Design the bush that carries a microscope's 5.5 mm zoom shaft in the frame's cheek; one shape serves left and right, so 5,000 are needed a year. Measured outward from the cheek's face, which has a 17 mm bore, a 14 mm click collar on the shaft reaches 6.9 mm, an M7 x 0.75 screw with a sprung ball enters from behind at 4.5 mm (right side only), a cover 2.5 mm thick with a 30.2 mm hole is clamped at 12.5 mm by an M30 x 1 nut and leaves 36 mm across free inside, and a knob turns at 18.6 mm against a 12.6 mm spring washer. Two M3 screws into the cheek, 11.3 mm from the axis and 79 and 191 degrees counter-clockwise from the ball screw as seen from outside, must hold their heads at 18.5 mm to stop the knob, which fingers turn with 70 N mm at 10 to 40 C.

This bush locates the shaft, the click screw, the cover and the knob's stops, so its round faces must share one axis. I turn it from 6061 aluminium and cut pilot and bore in one chucking.

The pilot is 16.96 mm for the 17 mm hole. Inside it a 14.5 mm chamber clears the click collar by 0.25 mm all round. The shaft runs in a 5.53 mm bore, 8.9 mm long, at the outer end, close to the knob where the fingers push.

The body is 34 mm across, which leaves a ledge 1.9 mm wide round the cover's hole for the nut to clamp against. It also makes the wall beside the chamber 9.75 mm thick, enough thread for the M7 screw to be backed off and still hold. The M30 thread starts from a relief. A recess 13 mm wide and 0.6 mm deep keeps the spring washer central. The two M3 screws pass through the whole body, so their heads stand at the knob.

CAD program (CadQuery, mm):

```python
"""Zoom bush. Z runs outward along the shaft from the microscope's middle; the cheek's face is at z = 39.5."""

from math import asin, cos, degrees, radians, sin
import cadquery as cq

SIDES = (1, -1)  # one for each M3 screw
EDGE = 0.3

LEAN = 5.5
ZOOM_TRAVEL = 40
CLICKS = 10
ZOOM_SET = ZOOM_TRAVEL * 4 / (CLICKS - 1)  # the 1.6x click
ZOOM_RANGE = [v * cos(radians(LEAN)) for v in (-ZOOM_SET, ZOOM_TRAVEL - ZOOM_SET)]
ZOOM_M = 0.5
ZOOM_TEETH = 44
ZOOM_R = ZOOM_M * ZOOM_TEETH / 2
CLICK_X = 44
ZOOM_TURN, INDEX = [degrees(v / ZOOM_R) for v in ZOOM_RANGE], 225
BUSH_PILOT, BUSH_SCREW_R, DIAL_RIB = 17, 11.3, 1.2
BUSH_SPREAD = 180 - (ZOOM_TURN[1] - ZOOM_TURN[0]) / 2 - degrees(asin((2.75 + DIAL_RIB) / BUSH_SCREW_R))
BUSH_SCREWS = [
    (BUSH_SCREW_R * cos(radians(INDEX + s * BUSH_SPREAD)), BUSH_SCREW_R * sin(radians(INDEX + s * BUSH_SPREAD)))
    for s in SIDES
]  # their heads stop the dial's rib
CHEEK_X = 39.5

# A turned profile, as (diameter, height) up the outside and up the bore, with its square ends chamfered.
outer = [
    (BUSH_PILOT - 0.04 - 2 * EDGE, 35.7),
    (BUSH_PILOT - 0.04, 35.7 + EDGE),
    (BUSH_PILOT - 0.04, CHEEK_X),
    (34, CHEEK_X),
    (34, 52),
    (28.6, 52),
    (28.6, 53.5),
    (30, 53.5),
    (30, 58 - EDGE),
    (30 - 2 * EDGE, 58),
]
inner = [
    (14.5 + 2 * EDGE, 35.7),
    (14.5, 35.7 + EDGE),
    (14.5, 48.5),
    (5.53, 48.5),
    (5.53, 57.4),
    (13, 57.4),
    (13, 58 - EDGE),
    (13 + 2 * EDGE, 58),
]

blank = (
    cq.Workplane("XZ")
    .polyline([(d / 2, z) for d, z in outer + inner[::-1]])
    .close()
    .revolve(360, (0, 0, 0), (0, 1, 0))
)

result = (
    blank
    # M7 cross hole, from the rim into the bore
    .copyWorkplane(cq.Workplane("XZ", origin=(0, 17 + 0.6, CLICK_X)))
    .circle(7 / 2)
    .cutBlind(12.5 + 0.6)
    # screw holes
    .copyWorkplane(cq.Workplane("XY", origin=(0, 0, 58 + 0.6)))
    .pushPoints(BUSH_SCREWS)
    .circle(3.2 / 2)
    .cutBlind(-(19 + 0.6))
)
```
